Top cover of a palm-sized quadcopter; it carries the camera and the video antenna. Sizes in mm from the floor under the craft's centre, nose toward -y.

- Stands on four posts, 18.1 from the centre on both axes: tops at height 17.4, about 2.5 across, each with a pilot hole for a 1.4 screw (flange 3.8). Rubber grommets round the posts must be held down at 16.7.
- Camera holder: two arms, 2.8 across, ending at x = ±9.75 on an axis at y -9.25, height 27.8. Each end takes a 1.4 screw from outside. The camera, 15.5 x 15 across, tilts from 10 to 45 degrees and looks forward.
- Antenna: leaves at y 5.9, height 32.7, leaning 42 degrees aft. Its root has a waist 3.3 across and 1.2 long, between a 4.4 bead and a 45 degree shoulder.
- Takes 5 N on top in an upside-down landing.
- Yearly need: 20,000.

The cheeks stay clamped on the camera's arms for good, so I choose PA6, which creeps less than PP. It is injection moulded and pulled upward; two slides form the pivot holes.

The hood is a 1 mm shell, open at the front for the lens, with a tongue of roof above it and a strap below.

Each foot has a socket 0.7 mm deep that drops over its post, so the screw clamps plastic on plastic while the underside holds the grommet at 16.7. Three feet are 5.3 mm across. The front one is 3.9, with its screw seat 1.3 mm higher.

Inside each cheek a saddle, open downward, guides the arm up until the screw holes line up. It has 0.05 mm of play round the arm. The cheek is 1.5 mm thick under the screw's head.

The antenna snaps into a collar bored 3.1 mm, which grips its waist by 0.2 mm. A 45 degree seat matches the shoulder.

CAD program (CadQuery, mm):

```python
"""Canopy."""

import math
import cadquery as cq

POST_R = 18.1  # the 25.5 mm whoop board pattern, turned 45 degrees
POST_D, FOOT_BOTTOM, POST_PILOT = 2.65, 16.7, 0.7  # the post runs through the grommet and into the canopy's foot
CLEAR_D = 1.5
WALL, HOOD_WAIST, HOOD_BASE = 1, 28, 10
HOOD = [(-18, 11.2, 0.1, 39.6, 41, 2.2), (-14, 11.35, 0.1, 39.1, 40.6, 2.2), (-10, 11.45, 0.11, 38.2, 39.8, 2.2), (-6, 11.3, 0.13, 37, 38.7, 2.2),
        (-2, 10.75, 0.15, 35.7, 37.3, 2.2), (2, 9.8, 0.13, 33.8, 35.4, 2.2), (6, 8.5, 0.1, 31.3, 33, 2.2), (10, 6.7, 0.1, 27.8, 29.7, 2.2),
        (14, 4.2, 0.09, 23.2, 24.7, 1.9), (18, 1.6, 0.09, 17, 17.9, 1.5)]
CHEEK_LOWER_EDGE = [(-17.3, 28), (-4.4, 21.2)]  # y, z
SIDE_ARCH = [(2, 21.2), (2.15, 23.5), (2.7, 25.8), (3.9, 27.5), (5.9, 28.3), (7.8, 27.6), (9.8, 25.9), (12, 23.6), (14.2, 21), (16.3, 18.3)]
CHEEK_NOSE_TOP = (-17.05, 29)
CHEEK_NOTCH = [(-11, 30.5), (-8.3, 30.1), (-6, 29.9), (-3.8, 30.7), (-2.4, 32.8), (-1.2, 36.5)]
BROW_Y, TONGUE_HALF, TONGUE_TIP, TONGUE_R, BROW_R = -1.6, 4.3, -10.4, 3.8, 1.4
ROOF_SLOT = (-7.5, 0.6, 2.9)  # from, to, width
TAIL_WINDOW, TAIL_WINDOW_R = [(2.3, 10), (0.9, 14.3)], 0.6
STRAP_TOPSIDE = [(0, 19.8, 0), (2.1, 20.2, 0), (4.1, 22, 0.03), (5.3, 24.7, 0.08), (6, 27.2, 0.14), (7.1, 29.3, 0.2), (8.7, 30, 0.2), (10.2, 29.4, 0.2), (11, 27.9, 0.2)]
STRAP_UNDERSIDE = [(0, 18.6, 0), (2.6, 19.1, 0), (5, 21.3, 0.03), (6.35, 24.4, 0.08), (7.05, 26.8, 0.14), (7.8, 28.4, 0.2), (8.7, 28.8, 0.2), (9.5, 28.5, 0.2), (10, 27.9, 0.2)]
STRAP_FRONT_Y, STRAP_REAR_Y = -20.5, -10
STRAP_FACE = [(-20.4, 18), (-16.5, 31.6)]
STRAP_REAR_EDGE = [(0, -15), (5.6, -14.8), (7, -13.8), (8, -12.3), (8.3, -11), (12, -11)]
SIDE_LEG_TOPSIDE = [(10.6, 24), (11.45, 21.9), (12.7, 20.2), (14.4, 19.1), (16.6, 18.5)]  # x, z
SIDE_LEG_UNDERSIDE = [(10.4, 24), (10.6, 21.4), (12, 19.3), (14, 18), (16.6, 17.3)]
SIDE_LEG_SKEW = -0.17
SIDE_LEG_FRONT = [(10, -4.3), (12, -4.2), (13.2, -2.8), (15, -2), (17.4, -2.2)]  # x, y
SIDE_LEG_REAR_Y = 1.9
FOOT_D, FOOT_TOP, FRONT_FOOT_D, FRONT_SEAT, HEAD_ROOM_D = 5.3, 18.6, 3.9, 19.9, 4
PIVOT_Y, PIVOT_Z, PIVOT_IN, PIVOT_OUT = -9.25, 27.8, 9.8, 11.3
SADDLE_X, SADDLE_W, SADDLE_BELOW, SADDLE_FLARE, SADDLE_PLAY = 9.1, 5.6, 1.6, 30, 0.05  # in each cheek, open downward, for an arm of the holder
ANTENNA_AT, ANTENNA_LEAN = (0, 5.9, 32.7), 42
ANTENNA_ROOT_D = 3.3
ANTENNA_WAIST, ANTENNA_GRIP, ANTENNA_COLLAR_D = (-2.4, -1.2), 0.2, 6.4  # the canopy's collar grips its waist under a 45 degree seat
ARM_D = 2.8
PIVOT_SCREW = (1.4, 5, 2.6, 1)


def polar(r, angle):
    return r * math.cos(math.radians(angle)), r * math.sin(math.radians(angle))


def both_sides(half):
    """An outline from its +x half."""
    return [*half, *((-x, y) for x, y in reversed(half) if x)]


def upright(points, bottom, top):
    """A plan, extruded between two heights."""
    return cq.Workplane("XY", origin=(0, 0, bottom)).polyline(points).close().extrude(top - bottom)


def band(origin, first, second):
    """The outline between two curves (x, z) that run the same way."""
    return cq.Workplane("XZ", origin=origin).spline(first).lineTo(*second[-1]).spline(second[::-1]).close().val()


def left_and_right(shape):
    return shape.mirror("YZ", union=True)


def hood(wall=0.0):
    """The hood as a solid; with a wall, the room inside it."""
    sections = []
    for k, (y, half, lean, shoulder, ridge, r) in enumerate(HOOD):
        before, after = HOOD[max(k - 1, 0)], HOOD[min(k + 1, len(HOOD) - 1)]
        inward, down = (wall * math.hypot(1, (after[i] - before[i]) / (after[0] - before[0])) for i in (1, 4))
        foot, edge = ((half - inward + lean * (HOOD_WAIST - z), z) for z in (HOOD_BASE - wall, shoulder - down))
        section = (
            cq.Workplane("XZ", origin=(0, y, 0))
            .moveTo(*edge)
            .lineTo(*foot)
            .lineTo(-foot[0], foot[1])
            .lineTo(-edge[0], edge[1])
            .threePointArc((0, ridge - down), edge)
            .close()
        )
        face = cq.Face.makeFromWires(section.val())
        shoulders = [v for v in face.Vertices() if v.Z > HOOD_BASE + 1]
        sections.append(face.fillet2D(r - 0.7 * wall, shoulders).outerWire())
    return cq.Workplane(obj=cq.Solid.makeLoft(sections))


def pivot_saddle():
    """A pad on the left cheek with a half-round seat. Its ramp and flared mouth lead the holder's arm up until the screw holes line up."""
    r, low, out = ARM_D / 2 + SADDLE_PLAY, PIVOT_Z - SADDLE_BELOW, PIVOT_IN + 2
    pad = (
        cq.Workplane("XZ", origin=(0, PIVOT_Y, 0))
        .polyline([(SADDLE_X, PIVOT_Z + 6), (SADDLE_X, low), (PIVOT_IN, low), (PIVOT_IN + 0.9, low - 1.5), (out, low - 1.5), (out, PIVOT_Z + 6)])
        .close()
        .extrude(SADDLE_W / 2, both=True)
    )
    side = cq.Vector(*polar(r, SADDLE_FLARE))
    mouth = side + cq.Vector(*polar(4, SADDLE_FLARE - 90))
    seat = (
        cq.Workplane("YZ", origin=(PIVOT_IN, PIVOT_Y, PIVOT_Z))
        .circle(r)
        .extrude(-2)
        .polyline(both_sides([(mouth.x, mouth.y), (side.x, side.y)]))
        .close()
        .extrude(-2)
    )
    return pad.cut(seat)


def hood_room():
    """The room under the hood, less the bosses that hang into it: antenna collar, rear screw boss and pivot saddles."""
    above_waist = antenna_place().moveTo(0, ANTENNA_WAIST[0] + 5).rect(20, 10).extrude(10, both=True)
    collar = cq.Workplane("XY", origin=ANTENNA_AT).cylinder(20, ANTENNA_COLLAR_D / 2).intersect(above_waist)
    boss = cq.Workplane("XY", origin=(0, POST_R, 0)).circle(HEAD_ROOM_D / 2 + 0.8).extrude(HOOD_WAIST)
    return hood(WALL).cut(collar).cut(boss).cut(left_and_right(pivot_saddle()))


def side_cut(curve, corners):
    """What lies inside a curve and the straight edges that close it, right across the craft."""
    return cq.Workplane("YZ").spline(curve).polyline(corners, includeCurrent=True).close().extrude(40, both=True)


def under_hood():
    """All that lies below the cheeks, the side arches and the tail, whose boss stands on the rear foot."""
    nose, tail = CHEEK_LOWER_EDGE[0], SIDE_ARCH[-1]
    over_foot = cq.Workplane("XY", origin=(0, POST_R, FOOT_TOP)).circle(FOOT_D / 2).extrude(HOOD_WAIST)
    return side_cut(SIDE_ARCH, [(40, tail[1]), (40, 0), (-40, 0), (-40, nose[1]), *CHEEK_LOWER_EDGE]).cut(over_foot)


def hood_openings():
    """The open front on both sides of the roof's tongue, the slot in the tongue, and the window in the tail."""
    front = (
        upright(both_sides([(20, -30), (20, BROW_Y), (TONGUE_HALF, BROW_Y), (TONGUE_HALF, TONGUE_TIP)]), HOOD_BASE, 50)
        .edges("|Z")
        .filter(lambda e: abs(e.Center().y - TONGUE_TIP) < 0.1)
        .fillet(TONGUE_R)
        .edges("|Z")
        .filter(lambda e: abs(e.Center().y - BROW_Y) < 0.1 and abs(e.Center().x) < 10)
        .fillet(BROW_R)
    )
    slot = (
        cq.Workplane("XY", origin=(0, (ROOF_SLOT[0] + ROOF_SLOT[1]) / 2, FOOT_TOP))
        .slot2D(ROOF_SLOT[1] - ROOF_SLOT[0], ROOF_SLOT[2], 90)
        .extrude(50 - FOOT_TOP)
    )
    tail = upright(both_sides(TAIL_WINDOW), FOOT_TOP, 50).edges("|Z").fillet(TAIL_WINDOW_R)
    nose = CHEEK_LOWER_EDGE[0]
    above = side_cut(CHEEK_NOTCH, [(CHEEK_NOTCH[-1][0], 50), (-30, 50), (-30, nose[1] - 1), (nose[0] - 0.1, nose[1] - 1), CHEEK_NOSE_TOP])
    return [above.intersect(front), slot, tail]


def strap_curve(rows, y):
    half = [(x, z + rise * (y - STRAP_FRONT_Y)) for x, z, rise in rows]
    return [*((-x, z) for x, z in half[:0:-1]), *half]


def strap():
    """The U under the lens, which arches over into a horn on each cheek."""
    ends = [band((0, y, 0), strap_curve(STRAP_TOPSIDE, y), strap_curve(STRAP_UNDERSIDE, y)) for y in (STRAP_FRONT_Y, STRAP_REAR_Y)]
    ribbon = cq.Workplane(obj=cq.Solid.makeLoft(ends, True))
    ahead = (
        cq.Workplane("YZ")
        .polyline([*STRAP_FACE, (-30, STRAP_FACE[1][1]), (-30, STRAP_FACE[0][1])])
        .close()
        .extrude(20, both=True)
    )
    behind = upright(both_sides([*STRAP_REAR_EDGE, (STRAP_REAR_EDGE[-1][0], 0)]), HOOD_BASE, 50)
    return ribbon.cut(ahead).cut(behind)


def side_leg():
    """A profile (x, z), drawn along the side of the hood and trimmed to its plan."""
    way = cq.Vector(SIDE_LEG_SKEW, 1, 0)
    profile = band((way * -7).toTuple(), SIDE_LEG_TOPSIDE, SIDE_LEG_UNDERSIDE)
    leg = cq.Workplane(obj=cq.Solid.extrudeLinear(cq.Face.makeFromWires(profile), way * 12))
    plan = (
        cq.Workplane("XY", origin=(0, 0, HOOD_BASE))
        .spline(SIDE_LEG_FRONT)
        .polyline([(SIDE_LEG_FRONT[-1][0], SIDE_LEG_REAR_Y), (SIDE_LEG_FRONT[0][0] - 1, SIDE_LEG_REAR_Y)], includeCurrent=True)
        .close()
        .extrude(HOOD_WAIST - HOOD_BASE)
    )
    return leg.intersect(plan)


def canopy_feet():
    """Where each foot stands, its diameter, and the height of its screw's seat."""
    return [((POST_R, 0), FOOT_D, FOOT_TOP), ((0, POST_R), FOOT_D, FOOT_TOP), ((-POST_R, 0), FOOT_D, FOOT_TOP), ((0, -POST_R), FRONT_FOOT_D, FRONT_SEAT)]


def antenna_place():
    """The upright plane through the antenna, leaned so that its y runs along the antenna."""
    return cq.Workplane("XZ", origin=ANTENNA_AT).transformed(rotate=(-ANTENNA_LEAN, 0, 0))


def antenna_bore():
    r, (low, high) = (ANTENNA_ROOT_D - ANTENNA_GRIP) / 2, ANTENNA_WAIST
    seat = high - ANTENNA_GRIP / 2
    return (
        antenna_place()
        .polyline([(0, low - 0.5), (r, low - 0.5), (r, seat), (r + 2, seat + 2), (0, seat + 2)])
        .close()
        .revolve(360, (0, 0, 0), (0, 1, 0))
    )


def pivot_bore():
    """The screw's hole, and the spot face for its head."""
    r, room = CLEAR_D / 2, PIVOT_SCREW[2] / 2 + 0.2
    hole = cq.Workplane("YZ", origin=(PIVOT_IN - 0.5, PIVOT_Y, PIVOT_Z)).circle(r).extrude(PIVOT_OUT - PIVOT_IN + 0.5)
    spot_face = cq.Workplane("YZ", origin=(PIVOT_OUT, PIVOT_Y, PIVOT_Z)).circle(room).extrude(40 - PIVOT_OUT)
    return hole.union(spot_face)


def make_canopy():
    canopy = hood().cut(hood_room()).cut(under_hood())
    for opening in hood_openings():
        canopy = canopy.cut(opening)
    canopy = canopy.union(strap()).union(left_and_right(side_leg()))
    for at, d, seat in canopy_feet():
        foot = cq.Workplane("XY", origin=(*at, FOOT_BOTTOM))
        head_room = cq.Workplane("XY", origin=(*at, seat)).circle(HEAD_ROOM_D / 2).extrude(6)
        canopy = (
            canopy.union(foot.circle(d / 2).extrude(seat - FOOT_BOTTOM))
            .cut(foot.circle(CLEAR_D / 2).extrude(seat - FOOT_BOTTOM))
            .cut(foot.circle(POST_D / 2).extrude(POST_PILOT))
            .cut(head_room)
        )
    return canopy.cut(antenna_bore()).cut(left_and_right(pivot_bore()))


result = make_canopy()
```
